Body of a 60 g toy quadcopter; 50,000 a year. Datum: craft axis and floor, nose toward -y, millimetres.

- Four arms fold up 90° on level 1.5 x 17 screws, square to the diagonals, 26.2 out, 24.2 high. Arm roots are 10.6 wide and need a stop at each end.
- 3.35 behind each pin a plunger face (7.7 x 5.9; two legs 1.1 x 3.2, 6.5 long, 4.8 apart) is pushed outward by a 3.5 diameter spring with up to 26 N.
- Cell 20 x 7.5, 40 to 42 long, with end pads, enters from +x above a belly panel at z 13.2. Its plug, 6 wide, lies above it. A door closes this end: inner face at x 23.6, 22 wide at the cell, 9.9 above it.
- Flight board: underside at z 27.4, holes at (±14, ±7).
- Cover: joint at z 30, screws at (±20.6, ±7). Panel screws: (±22.25, ±12).
- Camera barrel: 10.3 diameter, through (0, -24.5, 20.6), looking 20° down.
- Switch: 8.8 x 4.4, at y 15.9.

Nearly everything mounts here, so one ABS injection moulding with walls near 1 mm keeps all positions in one tool. It parts at the rim, z 30. Left solid, the corners round the hinge screws would be about 4 thick, four times that wall: they would sink outside and might hold voids at the thread. So they are cored out from above and below, in line with the main draw, leaving about 1.2 over and under each bore and 1 to 1.4 along most faces. The hollows have to clear the belly screws and the door, so up to about 3 stays beside the belly screws, and the seat under each hinge screw's head stays 2.15. Slight sinks may remain there, and beside the belly screws, at three times the wall, voids too.

The cell sets the size: a bay 46.6 long, 20.8 wide and 8.2 high, open below and toward +x. That leaves 0.7 of height for swelling. Its 1 mm roof is the deck, on which the cell's connector rests; it stops short at +x to let the cell's leads up.

Each hinge pocket is 11.1 wide, 0.25 clear of the root on each side. Its back stops the open arm, and two slanted buttresses stop the folded one. The screw turns in a 1.55 hole in one cheek and bites in a 1.2 pilot in the other. The grooves for the plunger's legs run across the draw, so they need four slides; the hinge bores need four pins.

The round lens opening is carried down to the underside. It then comes out with the main draw and needs no slide of its own.

CAD program (FreeCAD, mm):

```python
"""Hull."""

import math
import FreeCAD as App
import Part
from FreeCAD import Vector

WALL = 1.0
THIN = 0.95
DRAFT = 1.0
SEAT_PLAY = 0.1  # on each side of a cemented piece
BALL_R = 50.0  # hull and arms are parts of one ball
ARM_TURNS = {"front left": -45, "rear left": 45, "rear right": 135, "front right": 225}
HULL_BALL_Z = 59.4
FLAT_Z = 12.7
FLOOR_Z = 14.1
RIM_Z = 30.0
SIDE = 24.6  # centre to the middle of a hollow side
SIDE_R = 45.0
CORNER_U = 30.2
CORNER_R = 1.0
BOX_L, BOX_W, BOX_R, BOX_Z = 51.2, 27.6, 2.0, 13.2
BAY_HALF, BAY_TOP, BAY_END = 10.4, 21.4, -23.0  # takes a 752035 cell with its protection board, and its swelling
DECK_Z = BAY_TOP + WALL
PLUG_WAY_X, PLUG_WAY_HALF = 19.0, 5.2  # the deck ends here, as a shelf for the cell's connector
DECK_WINDOW = (-22.0, -9.5)
DECK_VENT_L, DECK_VENT_W, DECK_VENT_Y = 13.0, 2.8, 8.4
POSTS = [(x, y) for x in (14.0, -14.0) for y in (7.0, -7.0)]
POST_D = 3.0
COVER_SCREWS = [(x, y) for x in (20.6, -20.6) for y in (7.0, -7.0)]
BELLY_SCREWS = [(x, y) for x in (22.25, -22.25) for y in (12.0, -12.0)]  # their bosses stand beside the bay
BOSS_D = 3.2
SWITCH_Y, SWITCH_SLOT = 15.9, (8.5, 3.2)
SWITCH_L = 8.8
SWITCH_W = 4.4
HINGE_U, HINGE_Z = 26.2, 24.2
FOLD = 90
POCKET_HALF, POCKET_BACK = 5.55, 23.55
CHEEK_WALL = 1.2
HEAD_BORE_D, HEAD_SEAT_V = 4.0, -7.7
PIN_SEAT_D = 1.55
PIN_PILOT_D = 1.2
PAD_U = (23.4, 24.6)  # backs of the corners that take the screw's head and its thread
HOLLOW = [(26.0, 6.75), (26.0, 8.3), (26.6, 8.9), (29.0, 7.6), (29.0, 6.75)]  # cores out such a corner, clear of belly screw and door
HEAD_HOLLOW = [(24.6, 6.75), (24.6, 10.0), (29.0, 7.6), (29.0, 6.75)]  # for the two heads that have neither near them
TIP_HOLLOW = [(28.0, 6.8), (28.0, 8.0), (28.95, 7.5), (28.95, 6.8)]  # reaches higher, outward of the thread
STOP_TOP, THROAT_HALF = 23.5, 4.05
BUTTRESS_U, BUTTRESS_TOP = 20.0, 27.5  # stops the folded arm
LOBE_AT, LOBE_R = 3.6, 0.8
FACE_U = HINGE_U - LOBE_AT * math.cos(math.radians(FOLD / 2)) - LOBE_R
PLUNGER_HEAD, PLUNGER_TRAVEL = (7.7, 5.9, 1.3), 1.25  # across, high, thick; the lobe takes 1.05 of the travel
LEG, LEG_V, LEG_PLAY, LEG_DRAFT = (1.1, 3.2, 6.5), 2.4, 0.1, 0.5  # thick, high, long
SPRING_D = 3.5
SPRING_L = 7.6
SPRING_U = FACE_U - PLUNGER_HEAD[2] - SPRING_L
FRAME_U = FACE_U - PLUNGER_HEAD[2] - PLUNGER_TRAVEL
HOUSE_HALF, HOUSE_TOP, HOUSE_BACK, CHANNEL_HALF = 4.0, 27.05, 1.4, 1.95
LENS_AT, LENS_TILT = (0, -24.5, 20.6), 20
BARREL_D = 10.3
NOSE_R, SEAT_R = 6.3, BARREL_D / 2 + SEAT_PLAY
ARCH_Y, SEAT_Y, CRADLE_TOP = -23.3, -21.0, 23.0
DOOR_X = 23.6
DOOR_HALF = 11.0
DOOR_PLAY = 0.15
CHEEK_R = 6.3
CHEEK_SWEEP = 50
HUB_R, HUB_SWEEP = 2.4, 118
BOARD_Z = 27.4
SCREW_D = 1.4
PILOT_D = 1.1
PILOT_DEPTH = 4.0
COVER_PILOT_DEPTH, BELLY_PILOT_DEPTH = 4.3, 4.6
LENS_PLACE = App.Placement(Vector(*LENS_AT), App.Rotation(Vector(1, 0, 0), 90 + LENS_TILT))
BARREL_SEAT = (Vector(0, SEAT_Y, LENS_AT[2]), Vector(0, -1, 0.02))
SQUARE = 45  # the hull is drawn with its hinges along x and y
HINGE_PLACE = App.Placement(Vector(HINGE_U, 0, HINGE_Z), App.Rotation(Vector(1, 0, 0), 90))  # its z points to the screw's head


def tan(degrees):
    return math.tan(math.radians(degrees))


def about_hinge(radius, degrees):
    return HINGE_U + radius * math.cos(math.radians(degrees)), HINGE_Z + radius * math.sin(math.radians(degrees))


def turned(shape, degrees):
    return shape.rotated(Vector(0, 0, 0), Vector(0, 0, 1), degrees)


def kept(shape, origin, z_dir):
    """The part of a shape on that side of a plane to which z_dir points."""
    half = Part.makeBox(200, 200, 200, Vector(-100, -100, 0))
    half.Placement = App.Placement(origin, App.Rotation(Vector(0, 0, 1), z_dir))
    return shape.common(half)


def both_sides(half):
    """An outline from its half on the +y side."""
    return [*half, *((x, -y) for x, y in reversed(half) if y)]


def section(points, z, grow, inner_r, outer_r):
    """An outline at height z, grown on all sides; the radii are for square corners, and 0 leaves them sharp."""
    corners = [Vector(x, y, z) for x, y in points]
    if sum(a.x * b.y - b.x * a.y for a, b in zip(corners, corners[1:] + corners[:1])) < 0:
        corners.reverse()
    ways = [(b - a).normalize() for a, b in zip(corners, corners[1:] + corners[:1])]
    rounds = []
    for corner, before, after in zip(corners, ways[-1:] + ways[:-1], ways):
        turn = before.cross(after).z
        tip = corner + (before - after) * (grow / turn)
        radius = inner_r if turn < 0 else outer_r
        if radius:
            middle = tip + (after - before) * (radius * (1 - math.sqrt(0.5)))
            rounds.append([tip - before * radius, middle, tip + after * radius])
        else:
            rounds.append([tip])
    edges = []
    for here, following in zip(rounds, rounds[1:] + rounds[:1]):
        if len(here) == 3:
            edges.append(Part.Arc(*here).toShape())
        edges.append(Part.LineSegment(here[-1], following[0]).toShape())
    return Part.Wire(edges)


def drafted(points, z0, z1, true_at=None, angle=DRAFT, corner_r=0.0):
    """The outline drawn out from z0 to z1 and narrowing on the way; it has its own size at true_at, or else at z0.

    Its inner corners start sharp and get rounder on the way.
    """
    grow = 0 if true_at is None else abs(true_at - z0) * tan(angle)
    shrink = abs(z1 - z0) * tan(angle)
    start = section(points, z0, grow, 0.005, corner_r and corner_r + grow)
    end = section(points, z1, grow - shrink, shrink, corner_r and corner_r + grow - shrink)
    return Part.makeLoft([start, end], True, True)


def strip(x0, x1, half, y=0.0):
    return [(x0, y - half), (x1, y - half), (x1, y + half), (x0, y + half)]


def drafted_discs(places, diameter, z0, z1, true_at):
    """Round posts from z0 up to z1, with their own diameter at true_at."""
    r0, r1 = (diameter / 2 + (true_at - z) * tan(DRAFT) for z in (z0, z1))
    return [Part.makeCone(r0, r1, z1 - z0, Vector(x, y, z0)) for x, y in places]


def ball(centre, radius):
    return Part.makeSphere(radius, centre, Vector(0, 1, 0))


def plan(z, inset, corner_r):
    """The body from above: four hollow sides between four square corners."""
    middle = (SIDE + SIDE_R) * math.sqrt(0.5)
    u = CORNER_U - inset - corner_r
    v = middle - math.sqrt((SIDE_R + inset + corner_r) ** 2 - (middle - u) ** 2)
    centre = Vector(u, v, z)
    to_side = (Vector(middle, middle, z) - centre).normalize()
    half = [
        centre + Vector(corner_r, 0, 0),
        centre + (to_side + Vector(1, 0, 0)).normalize() * corner_r,
        centre + to_side * corner_r,
    ]
    hollow = Vector((SIDE - inset) * math.sqrt(0.5), (SIDE - inset) * math.sqrt(0.5), z)
    corner = [Vector(p.x, -p.y, p.z) for p in reversed(half)] + half + [hollow]
    points = []
    for turn in (45, 135, 225, 315):
        rotation = App.Rotation(Vector(0, 0, 1), turn)
        points += [rotation.multVec(p) for p in corner]
    edges = []
    for i in range(0, len(points), 7):
        a, b, c, d, e, f, g = points[i:i + 7]
        edges += [
            Part.Arc(a, b, c).toShape(),
            Part.LineSegment(c, d).toShape(),
            Part.Arc(d, e, f).toShape(),
            Part.Arc(f, g, points[(i + 7) % len(points)]).toShape(),
        ]
    return Part.Wire(edges)


def drafted_plan(inset, z0, z1):
    shrink = abs(z1 - z0) * tan(DRAFT)
    return Part.makeLoft([plan(z0, inset, CORNER_R), plan(z1, inset + shrink, CORNER_R - shrink)], True, True)


def pilot(depth):
    """A cored hole with a lead-in, in a face at z = 0."""
    taper = depth / 2 * tan(0.7)
    hole = Part.makeCone(PILOT_D / 2 - taper, PILOT_D / 2 + taper, depth - 0.3, Vector(0, 0, -depth))
    return hole.fuse(Part.makeCone(PILOT_D / 2 + taper, SCREW_D / 2 + 0.05, 0.3, Vector(0, 0, -0.3)))


def hull_corner():
    """What stands inside the hull at one hinge: cheeks, screw pads, buttresses and the house of the detent."""
    back, cheek = POCKET_BACK - WALL, POCKET_HALF + CHEEK_WALL
    pads = [(back, -cheek), (PAD_U[0], -cheek), (PAD_U[0], -14), (33, -14), (33, 14), (PAD_U[1], 14), (PAD_U[1], cheek), (back, cheek)]
    part = drafted(pads, FLAT_Z, HINGE_Z + HEAD_BORE_D / 2 + WALL, HINGE_Z)
    for side in (1, -1):
        part = part.fuse(drafted(strip(BUTTRESS_U, POCKET_BACK - 0.2, 1.0, side * (THROAT_HALF + 0.7)), FLAT_Z, BUTTRESS_TOP, HINGE_Z))
    house = [(SPRING_U - HOUSE_BACK, HOUSE_HALF), (FRAME_U - WALL, HOUSE_HALF), (FRAME_U - WALL, POCKET_HALF - 0.3), (FRAME_U + 0.5, POCKET_HALF - 0.3)]
    part = part.fuse(drafted(both_sides(house), FLAT_Z, HOUSE_TOP, HINGE_Z))
    # The throat for the plunger's head, and the channel for its spring
    part = part.cut(drafted(strip(FRAME_U, 26, THROAT_HALF), RIM_Z + 2, FLAT_Z - 1, HINGE_Z))
    return part.cut(drafted(strip(SPRING_U, FRAME_U - WALL, CHANNEL_HALF), RIM_Z, FLAT_Z - 1, HINGE_Z))


def hinge_pocket():
    """The recess for an arm's root."""
    return drafted(strip(POCKET_BACK, 34, POCKET_HALF), FLAT_Z - 1, RIM_Z + 1, HINGE_Z)


def plunger_way():
    """Two grooves for the plunger's legs, and between them the window through which its spring goes in."""
    mouth = App.Placement(Vector(FRAME_U + 0.3, 0, HINGE_Z), App.Rotation(Vector(0, 1, 0), -90))
    high, wide = SPRING_D + 0.3, 2 * CHANNEL_HALF + 0.2
    part = Part.makeBox(high, wide, WALL + 0.5, Vector(-high / 2, -wide / 2, 0))
    for v in (-LEG_V, LEG_V):
        groove = strip(-LEG[1] / 2 - LEG_PLAY, LEG[1] / 2 + LEG_PLAY, LEG[0] / 2 + LEG_PLAY, v)
        part = part.fuse(drafted(groove, 0, LEG[2] + 0.5, angle=LEG_DRAFT))
    return part.transformed(mouth.toMatrix())


def fold_relief():
    """The room into which the arm's cheeks swing; folded, they lie on its slanted back."""
    nape, brow = (Vector(u, 0, z) for u, z in (about_hinge(HUB_R, HUB_SWEEP + FOLD), about_hinge(CHEEK_R, CHEEK_SWEEP + FOLD)))
    left, right = (
        drafted(strip(BUTTRESS_U, POCKET_BACK + 0.6, 1.05, v), RIM_Z + 1, STOP_TOP, STOP_TOP)
        for v in (1 - POCKET_HALF, POCKET_HALF - 1)
    )
    return kept(left.fuse(right), nape, Vector(0, 1, 0).cross(brow - nape))


def hinge_bore(reach=14.0):
    """Head recess, bearing hole and pilot of one hinge screw."""
    part = Part.makeCylinder(HEAD_BORE_D / 2, reach + HEAD_SEAT_V, Vector(0, 0, -HEAD_SEAT_V))
    part = part.fuse(Part.makeCylinder(PIN_SEAT_D / 2, -HEAD_SEAT_V))
    part = part.fuse(Part.makeCylinder(PIN_PILOT_D / 2, 12, Vector(0, 0, -12)))
    return part.transformed(HINGE_PLACE.toMatrix())


def corner_hollows(turn):
    """They core out the corners at one hinge from above and below, and leave CHEEK_WALL over and under the screw's bores."""
    head = HEAD_HOLLOW if turn in (ARM_TURNS["front left"], ARM_TURNS["rear right"]) else HOLLOW
    part = drafted(TIP_HOLLOW, FLAT_Z - 1, HINGE_Z + PIN_PILOT_D / 2, HINGE_Z)
    for points, side, bore in ((head, -1, HEAD_BORE_D), (HOLLOW, 1, PIN_PILOT_D)):
        hollow, away = [(u, side * v) for u, v in points], bore / 2 + CHEEK_WALL
        part = part.fuse(drafted(hollow, RIM_Z + 1, HINGE_Z + away, HINGE_Z))
        part = part.fuse(drafted(hollow, FLAT_Z - 1, HINGE_Z - away, HINGE_Z))
    return part


def lens_arch():
    """The barrel's opening in the front wall, open below so that it needs no slide"""
    part = Part.makeCylinder(SEAT_R, 14, Vector(0, 0, -7)).transformed(LENS_PLACE.toMatrix())
    part = part.fuse(drafted(strip(-SEAT_R - 0.05, SEAT_R + 0.05, 5, ARCH_Y - 4), FLAT_Z - 1, LENS_AT[2] + 0.2, LENS_AT[2]))
    return kept(part, Vector(0, ARCH_Y, LENS_AT[2]), Vector(0, -1, -tan(DRAFT)))


def lens_cradle():
    """Behind the arch the barrel lies in a trough, against a wall with a slot for the camera's strip."""
    part = Part.makeCylinder(SEAT_R, 14, Vector(0, 0, -7)).transformed(LENS_PLACE.toMatrix())
    part = part.fuse(drafted(strip(-SEAT_R - 0.05, SEAT_R + 0.05, 4, ARCH_Y + 1), RIM_Z, LENS_AT[2] + 0.2, LENS_AT[2]))
    part = kept(part, Vector(0, ARCH_Y, LENS_AT[2]), Vector(0, 1, tan(DRAFT)))
    part = kept(part, *BARREL_SEAT)
    return part.fuse(drafted(strip(-3, 3, 1.5, SEAT_Y + 1), RIM_Z, LENS_AT[2] - 1.5))


def cell_bay():
    """The bay, open below and toward the door, with the way up to the connector's shelf."""
    part = drafted(strip(BAY_END, 30, BAY_HALF), FLAT_Z - 1, BAY_TOP, BAY_TOP)
    part = part.fuse(drafted(strip(DOOR_X, 31, DOOR_HALF + DOOR_PLAY), FLAT_Z - 1, BAY_TOP, BAY_TOP))
    part = part.fuse(drafted(strip(*DECK_WINDOW, PLUG_WAY_HALF), BAY_TOP - 1, DECK_Z + 0.5))
    for y in (DECK_VENT_Y, -DECK_VENT_Y):
        part = part.fuse(drafted(strip(-DECK_VENT_L / 2, DECK_VENT_L / 2, DECK_VENT_W / 2, y), BAY_TOP - 1, DECK_Z + 0.5))
    return part.fuse(drafted(strip(PLUG_WAY_X, 29, PLUG_WAY_HALF), BAY_TOP - 1, RIM_Z + 1, DECK_Z))


def hull_room():
    """The hollow of the hull, less all that stands in it."""
    room = drafted_plan(WALL, RIM_Z, FLOOR_Z)
    room = room.common(ball(Vector(0, 0, HULL_BALL_Z), BALL_R - WALL))
    standing = [drafted(strip(-30, 30, BAY_HALF + WALL), FLAT_Z, DECK_Z, DECK_Z)]
    corner = hull_corner()
    standing += [turned(corner, turn) for turn in ARM_TURNS.values()]
    standing.append(drafted(strip(-NOSE_R, NOSE_R, 4, SEAT_Y + WALL - 4), FLAT_Z, CRADLE_TOP, CRADLE_TOP))
    # Board posts, belly bosses, cover bosses with their ties, door jambs
    standing += drafted_discs(POSTS, POST_D, BAY_TOP, BOARD_Z, BOARD_Z)
    standing += drafted_discs(BELLY_SCREWS, BOSS_D, FLAT_Z, BOX_Z + BELLY_PILOT_DEPTH + WALL, BOX_Z)
    standing += drafted_discs(COVER_SCREWS, BOSS_D, BAY_TOP, RIM_Z + 1, RIM_Z)
    for x, y in COVER_SCREWS:
        tie = strip(x, 27, 1.0, math.copysign(PLUG_WAY_HALF + 0.3, y)) if x > 0 else strip(-27, x, THIN / 2, y)
        standing.append(drafted(tie, BAY_TOP, RIM_Z + 1, RIM_Z))
    # Switch pocket
    standing.append(drafted(strip(-SWITCH_L / 2 - 1.1, SWITCH_L / 2 + 1.1, SWITCH_W / 2 + 2.1, SWITCH_Y - 1), FLAT_Z, FLOOR_Z + 2.5))
    for piece in standing:
        room = room.cut(piece)
    return room.fuse(drafted(strip(-SWITCH_L / 2 - SEAT_PLAY, SWITCH_L / 2 + SEAT_PLAY, SWITCH_W / 2 + SEAT_PLAY, SWITCH_Y), FLOOR_Z + 3, FLOOR_Z, FLOOR_Z))


def hull_skin():
    skin = kept(ball(Vector(0, 0, HULL_BALL_Z), BALL_R), Vector(0, 0, FLAT_Z), Vector(0, 0, 1))
    skin = skin.fuse(drafted(strip(-BOX_L / 2, BOX_L / 2, BOX_W / 2), BAY_TOP, BOX_Z, BOX_Z, corner_r=BOX_R))
    nose = turned(Part.makeCylinder(NOSE_R, 10, Vector(0, 0, -5)), 90)
    skin = skin.fuse(nose.transformed(LENS_PLACE.toMatrix()))
    skin = skin.common(drafted_plan(0.0, RIM_Z, FLAT_Z - 1))
    # Rebate for the belly panel
    return skin.cut(Part.makeBox(BOX_L, BOX_W + 0.2, 2, Vector(-BOX_L / 2, -BOX_W / 2 - 0.1, BOX_Z - 2)))


def make_hull():
    hull = hull_skin()
    cuts = [hull_room(), cell_bay()]
    for turn in ARM_TURNS.values():
        cuts += [turned(cut, turn) for cut in (hinge_pocket(), fold_relief(), hinge_bore(), plunger_way(), corner_hollows(turn))]
    cuts += [lens_arch(), lens_cradle()]
    cuts.append(Part.makeBox(*SWITCH_SLOT, 3, Vector(-SWITCH_SLOT[0] / 2, SWITCH_Y - SWITCH_SLOT[1] / 2, FLOOR_Z - 3)))
    # Pilots for the thread-forming screws
    cuts += [pilot(PILOT_DEPTH).translated(Vector(x, y, BOARD_Z)) for x, y in POSTS]
    cuts += [pilot(COVER_PILOT_DEPTH).translated(Vector(x, y, RIM_Z)) for x, y in COVER_SCREWS]
    upward = pilot(BELLY_PILOT_DEPTH).rotated(Vector(0, 0, 0), Vector(1, 0, 0), 180)
    cuts += [upward.translated(Vector(x, y, BOX_Z)) for x, y in BELLY_SCREWS]
    for cut in cuts:
        hull = hull.cut(cut)
    return turned(hull.removeSplitter(), SQUARE)


result = make_hull()
Part.show(result)
```
